- Plain bearing for the end of a gear's pin in a small robot servo. It takes side load and end thrust.
- Datum: the seat's face in an aluminium case. The seat is 3.5 mm across and 2.0 deep, then 3.3 across down to 2.5.
- Pin: hardened steel, 2.485 mm, ground, with an R0.3 fillet at its shoulder; it keeps its full diameter to 1.85 mm inside the seat. The gear's shoulder stands 0.35 mm off the seat's face, and 0.05 mm of that is to remain as play.
- At one place a neighbouring wheel sweeps past 0.40 mm off the seat's face, as near as 1.76 mm from the pin's axis.
- Worst load: 260 N across the pin at stall, nearly at rest. Pin speeds up to 1,700 rpm at lower load; at one place the shoulder belongs to a loose gear that turns at up to 6,150 rpm.
- Greased, up to 70 °C.
- Four in each servo: 6,000 a year.

Phosphor bronze runs well on a hardened pin under grease, and a turned bush fits where a ball bearing would not.

- The shank is 3.52 mm, pressed by 0.02 into the seat, and 1.9 long, so it stops short of the reamed depth. Its end is tapered to start straight.
- The bore is 2.5 mm in place. The press closes it by about 0.01, so it is reamed that much over.
- With 1.85 mm of the pin bearing, stall gives 260 / (2.5 x 1.85) = 56 MPa.
- The flange takes the thrust. At 0.3 mm it leaves the 0.05 of play and passes the neighbouring wheel by 0.1.
- A 0.3 mm chamfer at the flange's mouth clears the pin's fillet, so the gear runs on the flat face and not on the radius.

Shank and bore are cut in one chucking, and the thrust face is faced in a second.

The part in FreeCAD (millimetres):

```python
"""Pin insert. Flange below z = 0, shank above."""

import FreeCAD as App
import Part
from FreeCAD import Vector

GEAR_EDGE = 0.1
INSERT_BORE_D = 2.5
JOURNAL_R = 0.3
MOUTH_EDGE = JOURNAL_R  # the chamfer of each bore that a journal runs in clears its fillet
SEAT_D = 3.5
INSERT_GRIP = 0.02
INSERT_L = 1.9
FLANGE_D = 4.4
FLANGE_T = 0.3


def section(corners):
    """The half section of a turned piece, from (diameter, height) corners."""
    points = [Vector(d / 2, 0, z) for d, z in corners]
    return Part.Face(Part.makePolygon(points + points[:1]))


d, e = SEAT_D + INSERT_GRIP, GEAR_EDGE
half = section([(INSERT_BORE_D + 2 * MOUTH_EDGE, -FLANGE_T), (FLANGE_D, -FLANGE_T), (FLANGE_D, 0), (d, 0), (d, INSERT_L - 2 * e), (d - 2 * e, INSERT_L),
                (INSERT_BORE_D, INSERT_L), (INSERT_BORE_D, MOUTH_EDGE - FLANGE_T)])

result = half.revolve(Vector(0, 0, 0), Vector(0, 0, 1), 360)
Part.show(result)
```
